- Leads a toy crane's hoist line over the tip of the boom and down to the hook.
- Line: 0.8 mm braid with up to 0.5 N in it, so about 1 N on the pulley at most.
- Runs on a fixed steel pin, 2.02 mm in diameter.
- The boom's cheeks stand 9.1 mm apart at the pin.
- Fixed rope guards arch over it at 7.45 mm from the pin's axis. The line runs in the middle plane.
- The real machine has several sheaves side by side here, and the toy should show that.
- No lubrication. 50,000 a year.

One acetal roller with three grooves looks like a row of sheaves and needs only one bearing. The line uses the middle groove.

The rim's radius is 7.0 mm, which leaves 0.45 mm under the guards. That is less than the 0.8 mm line, so the line can't slip out over the rim. The groove's root is at 5.4 mm radius, 1.6 mm deep, or twice the line. It is 1.0 mm wide at the bottom and 1.6 mm at the top.

The roller is 8.2 mm wide, with nearly 0.5 mm free at each cheek. The bore is 2.3 mm and turns dry on the pin with 0.28 mm of play.

A solid body would sink in the grooves, so a ring-shaped pocket from each face leaves a hub, a 1.4 mm web and about 1.4 mm under the grooves. The mould parts along the axis, and a slide from each side forms pocket and half the bore.

CAD program (CadQuery, mm):

```python
"""Pulley."""

import cadquery as cq

RUNNING = 2.3
PULLEY_R, PULLEY_ROOT, PULLEY_W = 7, 5.4, 8.2


def lathed(*points):
    """Points (x, radius), revolved about x."""
    return cq.Workplane("XY").polyline(points).close().revolve(360, (0, 0, 0), (1, 0, 0))


def sheave(width, rim, root, grooves):
    """A grooved roller about x."""
    pitch = (width - 1) / grooves
    edge = [
        (-width / 2 + 0.5 + pitch * k + dx, r)
        for k in range(grooves)
        for dx, r in ((0.4, rim), (0.7, root), (pitch - 0.7, root), (pitch - 0.4, rim))
    ]
    return lathed((-width / 2, RUNNING / 2), (-width / 2, rim), *edge, (width / 2, rim), (width / 2, RUNNING / 2))


pocket = lathed((0.7, 2.5), (0.7, 3.9), (PULLEY_W / 2, 4), (PULLEY_W / 2, 2.4))
pulley = sheave(PULLEY_W, PULLEY_R, PULLEY_ROOT, 3).cut(pocket).cut(pocket.mirror("YZ"))

result = pulley
```
